- Roofs the part of a ball feeder where balls are pinched and enter a tube, and steadies the top of its spindle.
- Datum: spindle axis, with the sump's floor as z = 0; balls travel toward growing angles.
- Floor opening: radius 71.3 mm. The pinch runs from −50° to +2°, and the tube's mouth lies beyond it up to 75°. The rest must stay open for balls to drop in.
- Tops of the fed balls: z = −11. Top of the tube: z = −6.5.
- Two M3 threaded seats at radius 64 mm, at −30° and 70°, their faces at z = −3.
- Spindle 8 mm, in a bearing 8 × 16 × 5 mm. A stirrer sweeps above z = 6.
- Balls riding on the first layer must not be dragged in.
- Removable from above. 2,000 a year.

The cover is a sector from −40° to 78°, of 71 mm radius, so it drops into the opening with 0.3 mm to spare. It is 3 mm thick and lies flush with the floor; balls roll over it to the open side.

Its leading edge runs 28 mm further forward as a ramp and dips to z = −10. That is 1 mm above the fed balls, so they pass below while a ball riding on them is lifted off.

A 22 mm boss rises to z = 5, 1 mm under the stirrer. It holds the bearing, whose seat is reamed from below after moulding, because a moulded bore would not hold the press fit reliably.

Two countersunk M3 screws keep the top smooth for the stirrer and the balls. With the stirrer and these screws out, the cover lifts off. ABS is stiff enough here, and the same as the sump round it.

The model, in CadQuery:

```python
"""Feed cover. The sump's floor, z = 0 in the brief, lies at z = FLOOR_Z = -95 here."""

import math
import cadquery as cq

BIG_WALL = 3
DRAFT, FINE_DRAFT = 1, 0.6
GRIP = 0.09
M3_CLEAR = 3.4
M3_SINK = 6.72
FLOOR_Z = -95
FEED_BEARING = (16, 5)
BOWL_R = 71.3
BOWL_TOP = -108
FEED_COVER, FEED_COVER_SCREWS, RAMP = (-40, 78), [(64, -30), (64, 70)], (28, 8)


def tan(angle):
    return math.tan(math.radians(angle))


def polar(radius, angle):
    return (radius * math.cos(math.radians(angle)), radius * math.sin(math.radians(angle)))


def core_from(mouth, end, d):
    """A core pin that is d across at the mouth."""
    return cq.Workplane("XY", origin=(0, 0, mouth)).circle(d / 2).extrude(end - mouth, taper=FINE_DRAFT)


def reamed_seat(d, depth, z):
    return (
        cq.Workplane("XZ", origin=(0, 0, z))
        .polyline([(0, -1), (d / 2, -1), (d / 2, depth - 0.06), (0, depth + 0.3 * d - 0.06)])
        .close()
        .revolve(360, (0, 0, 0), (0, 1, 0))
    )


def feed_cover_plan():
    """The cover's outline as a block, with the first edge of the sector along x."""
    sweep = FEED_COVER[1] - FEED_COVER[0]
    height = FLOOR_Z - BOWL_TOP
    base = cq.Workplane("XY", origin=(0, 0, BOWL_TOP))
    sector = base.polyline([(0, 0)] + [polar(2 * BOWL_R, a) for a in (0, sweep / 2, sweep)]).close().extrude(height)
    ramp = base.moveTo(9, -RAMP[0]).lineTo(2 * BOWL_R, -RAMP[0]).lineTo(2 * BOWL_R, 1).lineTo(9, 1).close().extrude(height)
    return sector.union(ramp).intersect(base.circle(BOWL_R - 0.3).extrude(height))


def feed_cover_moulding():
    """It lifts off the pinch and the nozzle to clear a jam. Its ramp starts 1 above the balls in the bowl and peels off any that ride on them."""
    (run, drop), under = RAMP, FLOOR_Z - BIG_WALL
    boss_height = FLOOR_Z + 5 - under
    boss = (
        cq.Workplane("XY", origin=(0, 0, under))
        .circle(22 / 2 + boss_height * tan(DRAFT))
        .extrude(boss_height, taper=DRAFT)
    )
    return (
        cq.Workplane("YZ")
        .polyline([(-run, FLOOR_Z - drop), (-run, FLOOR_Z - drop - 2), (0, under), (BOWL_R, under), (BOWL_R, FLOOR_Z), (0, FLOOR_Z)])
        .close()
        .extrude(BOWL_R, both=True)
        .intersect(feed_cover_plan())
        .rotate((0, 0, 0), (0, 0, 1), FEED_COVER[0])
        .union(boss)
        .cut(core_from(BOWL_TOP, FLOOR_Z + 1.5, FEED_BEARING[0] - 0.4))
        .cut(core_from(FLOOR_Z, FLOOR_Z + 6, 13))
    )


cover = feed_cover_moulding().cut(
    reamed_seat(FEED_BEARING[0] - GRIP, FEED_BEARING[1] + BIG_WALL, FLOOR_Z - 2 * BIG_WALL)
)

result = (
    cover.copyWorkplane(cq.Workplane("XY", origin=(0, 0, FLOOR_Z)))
    .pushPoints([polar(r, a) for r, a in FEED_COVER_SCREWS])
    .cskHole(M3_CLEAR, M3_SINK, 90)
)
```
